Each side of our robot carries a removable 6 kg battery, which a porter sets down from above. Design the shelf under it. Measure from the middle of the battery plug at the shelf's top face, with x outward.

- The steel side plate stands at x = −63, with M6 threads at y = ±73, 14 below the top.
- The battery is 182 long in y and reaches x = 66.
- A floating plug, 20 × 40, comes up through the shelf. Its M3 screws come from below at y = ±30.
- Two guide pins stand at y = ±80, each held by an M4 screw from below.
- The floor's clearance line is 39 below the top.

A pivot hole behind the shelf is drilled after the chassis is welded, so the shelf must not be in the way then. Keep it light: the robot needs its weight elsewhere. 100 a year, indoors, wiped down.

Because the pivot hole must stay reachable, the shelf is bolted on afterwards rather than welded. Low weight points to 3 mm 5052 sheet, laser cut and bent.

The top is flat, so the battery stands squarely on it. Both ends fold down into lips 30 deep, which stiffen the shelf as it stands out from the wall. Their inner ends reach the side plate and bear on it.

Two tabs, 22 wide, fold down against the plate and take the M6 screws at y = ±73. The battery's 59 N acts about 63 mm out. With 16 mm between the screws and the lips' lower edges, that pulls each screw with about 59 × 63 / 16 / 2 = 116 N.

The plug's opening is 20.6 × 40.6, which leaves 0.3 mm a side. The plug screws go into M3 threads in the sheet; the guide pins sit on 4.5 mm clearance holes.

The part in OpenSCAD (millimetres):

```openscad
// Battery shelf. Hangs on two tabs, and its lips bear on the side plate beside them.

$fn = 96;
eps = 0.01;

SIDES = [-1, 1];  // the shelf's two ends, at -y and +y
CLEAR_M4 = 4.5;  // clearance holes, ISO 273 medium
CLEAR_M6 = 6.6;
FRAME_X = 193;
BATTERY_X = 256;
BATTERY_SHELF_T = 3;
SHELF_LIP = 30;
SHELF_TAB = 22;
SHELF_SCREWS = [for (s = SIDES) [s * 73, -14]];  // the shelf is bolted on after the pivots are drilled in line
CASE_Y = 91;
PLUG = [20, 40];
PLUG_SCREW_Y = 30;
GUIDE_PIN_Y = 80;

t = BATTERY_SHELF_T;
half = BATTERY_X - FRAME_X;
root = 3 * t - half;

function arc(centre, r, from, to) =
    let (n = $fn / 4)
    [for (i = [0:n]) let (a = from + (to - from) * i / n) centre + r * [cos(a), sin(a)]];

// Section of a sheet t thick, bent at an inside radius of t.
// Its outer corner is at the origin, its legs run to -x and -y.
module folded(u, v) {
    bend = [-2 * t, -2 * t];
    polygon(concat(
        [[-u, -t], [-u, 0]],
        arc(bend, 2 * t, 90, 0),
        [[0, -v], [-t, -v]],
        arc(bend, t, 0, 90)
    ));
}

module block(x0, x1, y0, y1, z0, z1) {
    translate([min(x0, x1), min(y0, y1), min(z0, z1)])
        cube([abs(x1 - x0), abs(y1 - y0), abs(z1 - z0)]);
}

// Holes down through the shelf
module holes(spots, d) {
    for (s = spots)
        translate([s[0], s[1], -t - eps])
            cylinder(d = d, h = t + 2 * eps);
}

module sheet() {
    translate([root, 0, 0])
        rotate([90, 0, 90])
            linear_extrude(half - root)
                for (m = [0, 1])
                    mirror([m, 0])
                        translate([CASE_Y, 0])
                            folded(CASE_Y + eps, SHELF_LIP);
}

module tab() {
    rotate([90, 0, 0])
        linear_extrude(SHELF_TAB, center = true)
            mirror([1, 0])
                folded(root + half + eps, SHELF_LIP);
}

difference() {
    union() {
        sheet();
        for (s = SHELF_SCREWS)
            translate([-half, s[0], 0])
                tab();
        for (side = SIDES)
            block(-half, root + eps, side * (CASE_Y - t), side * CASE_Y, -SHELF_LIP, -3 * t);
    }

    for (s = SHELF_SCREWS)
        translate([-half - eps, s[0], s[1]])
            rotate([0, 90, 0])
                cylinder(d = CLEAR_M6, h = t + 2 * eps);

    translate([0, 0, -t - eps])
        linear_extrude(t + 2 * eps)
            offset(r = 1) offset(delta = -1)
                square([PLUG[0] + 0.6, PLUG[1] + 0.6], center = true);

    holes([for (s = SIDES) [0, s * PLUG_SCREW_Y]], 3);
    holes([for (s = SIDES) [0, s * GUIDE_PIN_Y]], CLEAR_M4);
}
```
